The last member of a sliding slat curtain: it leads the curtain's tail down two grooves at the back of a cabinet.
- Grooves: 8 mm wide, floors 448 mm apart.
- The first slat is hinged to it by a round bead, 2.5 mm in diameter, on a neck 0.85 mm thick, along its whole length. The slat's body begins 3.2 mm from the bead's axis. The slat is slid in from the end.
- With the bar in its working position, that neck swings from straight up to 39° forward.
- A plastic glider sits under each end. Its peg, 2.3 mm in diameter, enters vertically from below, 5 mm from the bar's end, and is glued.
- Slats are 446.5 mm long.
- Pull along the curtain: up to 50 N.
- Indoor use, dry; 20 a year.

A tube with a slit is already a hinge socket, so I saw the bar from 6 × 1.5 mm stock aluminium tube and need no die for 20 pieces a year. Six millimetres runs freely in the 8 mm groove, and the 3 mm bore gives the bead 0.5 mm of play. The length is that of the slats, 446.5 mm, which leaves 1.5 mm between the groove floors.

A 60° V cutter opens the slit, with its point 0.4 mm past the axis. At the bore the mouth is then 1.8 mm wide: the neck passes, but the 2.5 mm bead cannot pull out. The neck can swing about 21° to each side of the slit's middle. The swing I need is all forward, so the bar is mounted with its slit turned 20° forward.

The peg holes, 2.5 mm, are drilled through the lower wall at that same 20° to the slit, so the gliders hang straight.

The part in CadQuery (millimetres):

```python
"""Tail bar. A tube that is slit along its top for the first slat's neck.

It is drawn with the slit straight up, x along the bar and y forward; in the cabinet it is turned 20 degrees forward about its axis.
"""

import math
import cadquery as cq

WIDTH = 460
CHEEK_T = 10
HALF = WIDTH / 2 - CHEEK_T  # middle to a cheek's inner face
GROOVE_DEPTH = 4
SLAT_L = 2 * (HALF + GROOVE_DEPTH) - 1.5
TAIL_D = 6
TAIL_WALL = 1.5
TAIL_VEE, TAIL_VEE_PAST, TAIL_TURN = 60, 0.4, -20  # its mouth: angle, point beyond the axis, and turn from upright
PEG_HOLE = 2.5
PEG_AT = 5

PEG_HOLES = [(side * (SLAT_L / 2 - PEG_AT), 0) for side in (-1, 1)]
PEG_WAY = (0, math.sin(math.radians(-TAIL_TURN)), -math.cos(math.radians(TAIL_TURN)))  # straight down, as the tail bar lies

flare = TAIL_D * math.tan(math.radians(TAIL_VEE / 2))
tube = (
    cq.Workplane("YZ")
    .circle(TAIL_D / 2)
    .circle(TAIL_D / 2 - TAIL_WALL)
    .extrude(SLAT_L / 2, both=True)
)
mouth = (
    cq.Workplane("YZ", origin=(0, 0, -TAIL_VEE_PAST))
    .polyline([(0, 0), (flare, TAIL_D), (-flare, TAIL_D)])
    .close()
    .extrude(SLAT_L / 2, both=True)
)
pegs = (
    cq.Workplane(cq.Plane(origin=(0, 0, 0), xDir=(1, 0, 0), normal=PEG_WAY))
    .pushPoints(PEG_HOLES)
    .circle(PEG_HOLE / 2)
    .extrude(TAIL_D)
)

result = tube.cut(mouth).cut(pegs)
```
